- Seals the joint between a cast encoder cover and the flat rear face of a servo motor against coolant spray and dust, IP65.
- Datum: the shaft's axis, with the cover's turret pointing up.
- Cover's rim, outside: a 78.4 mm circle joined by a turret 40 mm wide that ends 59.5 mm above the axis. Inside: a 72 mm circle and a turret 34.8 mm wide, ending at 54.5 mm.
- Metal feet hold the joint 0.8 mm open, whatever the screws' torque.
- Each foot has a notch, 4.2 mm wide and open to the rim, on a diagonal. The notches end at 43.5 mm radius and are free for locating.
- A pilot on the motor, 71.6 mm across, stands inside the ring.
- Oil mist; up to about 95 °C. The cover comes off for service.
- One per motor, 20,000 a year.

With the gap fixed at 0.8 mm, the thickness sets the squeeze. A 1 mm sheet gives 20%, and nitrile of about 50 Shore A yields that much under a light cover while standing up to oil. The shape is flat, so a steel-rule die cuts it from sheet.

The outline follows the rim with a band 3 mm wide. Round the circle that leaves an inner diameter of 72.4 mm, so the gasket drops over the 71.6 mm pilot with 0.4 mm all round.

A thin ring like this wanders while the cover is being put on. Four tabs, 3.2 mm wide, reach out to 43 mm radius and lie in the feet's notches with 0.5 mm of play. They place the ring without being caught under the feet, which would spoil the gap.

CAD program (FreeCAD, mm):

```python
"""Cover gasket."""

import math

import FreeCAD as App
import Part
from FreeCAD import Vector

COVER_D = 78.4
TURRET_W = 40
TURRET_TOP = 59.5
GASKET_WEB = 3
GASKET_TAB = 3.2
TAB_TIP_D = 86
GASKET_T = 1


def keyhole(diameter, width, top):
    """The cover's outline: a cup with a turret on it."""
    radius = diameter / 2
    side = width / 2
    r = 1.5

    # Fillet between the cup and the turret's side
    angle = math.acos((side + r) / (radius + r))
    root_y = (radius + r) * math.sin(angle)
    on_cup = Vector(radius * math.cos(angle), radius * math.sin(angle), 0)
    root_mid = Vector(side + r - r * math.cos(angle / 2), root_y - r * math.sin(angle / 2), 0)
    root_end = Vector(side, root_y, 0)

    # Fillet at the turret's top corner
    corner_start = Vector(side, top - r, 0)
    corner_mid = Vector(side - r + r * math.sqrt(0.5), top - r + r * math.sqrt(0.5), 0)
    corner_end = Vector(side - r, top, 0)

    def left(p):
        return Vector(-p.x, p.y, p.z)

    edges = [
        Part.Arc(on_cup, root_mid, root_end),
        Part.LineSegment(root_end, corner_start),
        Part.Arc(corner_start, corner_mid, corner_end),
        Part.LineSegment(corner_end, left(corner_end)),
        Part.Arc(left(corner_end), left(corner_mid), left(corner_start)),
        Part.LineSegment(left(corner_start), left(root_end)),
        Part.Arc(left(root_end), left(root_mid), left(on_cup)),
        Part.Arc(left(on_cup), Vector(0, -radius, 0), on_cup),
    ]
    return Part.Face(Part.Wire([e.toShape() for e in edges]))


def gasket_tabs(play):
    root = (COVER_D - GASKET_WEB) / 2
    width = GASKET_TAB + 2 * play
    tab = Part.makeBox(TAB_TIP_D / 2 + play - root, width, GASKET_T, Vector(root, -width / 2, 0))
    upright = [e for e in tab.Edges if e.BoundBox.ZLength > GASKET_T / 2]
    tab = tab.makeFillet(0.8 + play, upright)
    return [tab.rotated(Vector(0, 0, 0), Vector(0, 0, 1), 45 + 90 * i) for i in range(4)]


gasket = keyhole(COVER_D, TURRET_W, TURRET_TOP).extrude(Vector(0, 0, GASKET_T))
gasket = gasket.multiFuse(gasket_tabs(0))
opening = keyhole(COVER_D - 2 * GASKET_WEB, TURRET_W - 2 * GASKET_WEB, TURRET_TOP - GASKET_WEB)
gasket = gasket.cut(opening.extrude(Vector(0, 0, GASKET_T))).removeSplitter()

result = gasket
Part.show(result)
```
